- Outer skin of a centrifuge's lid; people open and shut the lid by its front edge. When locked, that edge may be tugged with 100 N.
- Datum: centre of the rotor bowl's rim face, lid shut; y rear, z square to the rim, in mm.
- Carrier plate underneath: radius 107, running on 168 wide at the rear to y 136, top at z 6.3, with 4.8 mm holes at (±45, −76), (±86, 15), (±38, 112).
- Window: disc 25 × 1.8 on an 18.4 mm tube, centred at y 4, top at z 36.6.
- Hinge axis: y 129, z −17.3; opens 80°. The housing's rear edge is rounded to 10 mm about this axis.
- Housing: 231 wide. Its side edges pass (y, z) = (−59, −4) and (0, −2.5); its front seam is an arc through (−101, −19), (−107.5, −1), (−125, 15).
- Mains machine, wiped with ethanol.
- 4,000 a year.

The skin is domed both ways and has to meet a curved seam, which folded sheet can't do. It is injection moulded in flame-retardant PC-ABS with a 3 mm wall, about 2.6 mm at the sides; 4,000 a year carry the mould.

Its edge follows the housing with a 1.2 mm gap. Behind the hinge everything stays 10.7 mm or more from the axis, so the lid rolls past the housing's 10 mm round.

Six bosses stand on the carrier plate, with holes of 3.5 mm at the mouth for 4.2 mm tapping screws. The boss walls are about 2.9 mm thick where they meet the 3 mm skin, against the usual 60%, or 1.8 mm. If the holes only ran up to the skin, no boss would end in a solid lump, but rings would be likely to sink and show outside. So each hole runs 0.9 mm into the skin, and a groove 0.9 mm deep and 1.5 mm wide goes round each boss's root on the inside. That brings the thick spot from 3.7 mm down to (2.1² + 1.45²) / 2.1 = 3.1 mm; a 1.8 mm boss wall on a plain skin would have (3² + 0.9²) / 3 = 3.3 mm. About 2.1 mm of skin is left over the holes and grooves. If the shell pries about the middle pair, a 100 N tug puts 100 × 132 / 91 = 145 N on the front pair, or 73 N a screw.

The window lies in a recess 25.3 mm across and up to about 1.7 mm deep, nearly flush with the crown. That alone would leave about 1.3 mm of wall at the thinnest, so a pad below brings the seat to 2.4 mm.

CAD program (CadQuery, mm):

```python
"""Lid shell."""

from math import cos, radians, sin, tan
import cadquery as cq

SIDES = (1, -1)
MIDDLE = [(-181.5, 0, 1.5), (-171.8, 96, 14), (-163.5, 121, 23), (-139, 169, 34), (-118, 184, 62), (-65, 206, 74), (0, 217.5, 84), (190, 213, 97)]
CREST = [(-179, 0, 1.5), (-171.8, 96, 14), (-163.5, 121, 23), (-139, 169, 34), (-117, 183, 64), (-65, 201, 77), (0, 209.5, 86), (190, 205, 94)]
ARCH = [(-149.5, 0, 1), (-146, 86, 6), (-141, 112, 17), (-122, 146, 46), (-101, 160, 66), (-58, 171.5, 80), (0, 178.5, 85), (190, 186.5, 90)]
SEAM = [(-99, 153), (-107, 171), (-126, 185.5)]  # between the housing's brow and the lid
WALL, LID_GAP, STEP = 3, 1.2, 1.5
INSIDE_R = WALL / 2
HALF_WIDTH, CREST_X, CREST_R = 118.3, 106.5, 4
SKIRT_Z = 12
SIDE_DRAFT = 1
SIDE_TAPER = 1.1
HINGE_Y = 130
LID_TILT = 5
RIM_Z = 181
LID_REAR_Y, LID_REAR_Z, LID_REAR_LEAN = 151, 192, 7
FLANK = (
    cq.Location((HALF_WIDTH, 0, SKIRT_Z))
    * cq.Location((0, 0, 0), (0, 0, 1), 90 - SIDE_TAPER)
    * cq.Location((0, 0, 0), (1, 0, 0), 90 - SIDE_DRAFT)
)
WINDOW_D = 25
WINDOW_Y = 4
WINDOW_TOP = 36.6
WINDOW_T = 1.8
WINDOW_TUBE = 18.4
SHEET_T = 2.28
PLATE_LIFT = 4
LID_BOSSES = [(s * x, y) for s in SIDES for x, y in ((45, -76), (86, 15), (38, 112))]


def side_plane(x):
    """A workplane seen from the side, at x."""
    return cq.Workplane("YZ", origin=(x, 0, 0))


def side_view(plane, knots, inset=0):
    """The area under one of the outer form's curves, moved in by inset."""
    ways = [(sin(radians(lean)), cos(radians(lean))) for _, _, lean in knots]
    points = [(y + inset * way[1], z - inset * way[0]) for (y, z, _), way in zip(knots, ways)]
    return (
        plane.spline(points, tangents=ways)
        .lineTo(points[-1][0], points[0][1])
        .close()
    )


def hood(inset=0):
    """The crowned band that runs up the front and over the lid, bevelled down to the arch on each side."""
    x = CREST_X - inset * 2 / 3
    flank = cq.Workplane(cq.Plane(FLANK * cq.Location((0, -SKIRT_Z, -STEP - inset * 2 / 3))))
    left = side_view(side_plane(-x), CREST, inset).val()
    middle = side_view(side_plane(0), MIDDLE, inset).val()
    right = side_view(side_plane(x), CREST, inset).val()
    arch = side_view(flank, ARCH, inset + 1).val()

    bevel = cq.Workplane(obj=cq.Solid.makeLoft([right, arch], True))
    band = cq.Workplane(obj=cq.Solid.makeLoft([left, middle, right]))
    return (
        band.union(bevel)
        .union(bevel.mirror("YZ"))
        .edges()
        .filter(lambda e: abs(abs(e.Center().x) - x) < 0.01 and e.Length() > 420)
        .fillet(CREST_R - inset * 2 / 3)
    )


def under_lid():
    """All that lies below the lid's edge."""
    arch = side_view(side_plane(-200), ARCH, -LID_GAP).extrude(400)
    # The area in front of the seam
    brow = (
        side_plane(-200)
        .moveTo(*SEAM[0])
        .threePointArc(SEAM[1], SEAM[2])
        .lineTo(-250, 200)
        .lineTo(-250, -20)
        .lineTo(SEAM[0][0], -20)
        .close()
        .offset2D(LID_GAP, "intersection")
        .extrude(400)
    )
    heel = (
        side_plane(-200)
        .polyline([
            (HINGE_Y - 10, -20),
            (250, -20),
            (250, LID_REAR_Z),
            (LID_REAR_Y - 4, LID_REAR_Z),
            (HINGE_Y - 10, LID_REAR_Z - 9),
        ])
        .close()
        .extrude(400)
    )
    return arch.union(brow).union(heel)


def lid_form(inset=0):
    """The lid as a solid block, in the frame of the bowl's rim; with inset, the room under it."""
    bottom, top = 150 - inset, 250
    lean = tan(radians(LID_REAR_LEAN))
    rear = LID_REAR_Y - inset
    keep = (
        side_plane(-200)
        .polyline([
            (-250, bottom),
            (rear - (bottom - LID_REAR_Z) * lean, bottom),
            (rear - (top - LID_REAR_Z) * lean, top),
            (-250, top),
        ])
        .close()
        .extrude(400)
    )
    form = (
        hood(inset)
        .intersect(keep)
        .faces(">Y")
        .edges()
        .filter(lambda e: e.Center().z > LID_REAR_Z)
        .fillet(INSIDE_R if inset else WALL)
    )
    return to_rim(form)


def to_rim(body):
    """Move a body into the frame of the bowl's rim."""
    return body.translate((0, 0, -RIM_Z)).rotate((0, 0, 0), (1, 0, 0), -LID_TILT)


def window_seat():
    plane = cq.Workplane("XY", origin=(0, WINDOW_Y, WINDOW_TOP - WINDOW_T))
    glass = plane.circle(WINDOW_D / 2 + 0.15).extrude(5)
    tube = plane.circle(WINDOW_TUBE / 2 + 0.7).extrude(-5, combine=False)
    return glass.union(tube)


def make_lid_shell():
    """In the frame of the bowl's rim."""
    boss = cq.Solid.makeCone(4.2, 4.6, 35).cut(cq.Solid.makeCone(1.75, 1.4, 35))
    root = cq.Solid.makeCone(6.1, 5.8, 35)  # a boss and the groove round it
    places = cq.Workplane("XY", origin=(0, 0, PLATE_LIFT + SHEET_T)).pushPoints(LID_BOSSES)
    bosses = places.eachpoint(lambda loc: boss.moved(loc))
    roots = places.eachpoint(lambda loc: root.moved(loc)).combine()
    window_pad = cq.Solid.makeCone(14, 18, 4, cq.Vector(0, WINDOW_Y, WINDOW_TOP - 4.2))
    room = lid_form(WALL)
    relief = room.translate((0, 0, 0.9)).intersect(roots)  # holes and grooves run into the skin, against sink marks
    room = room.union(relief).cut(bosses).cut(window_pad)
    return lid_form().cut(room).cut(to_rim(under_lid())).cut(window_seat())


result = make_lid_shell()
```
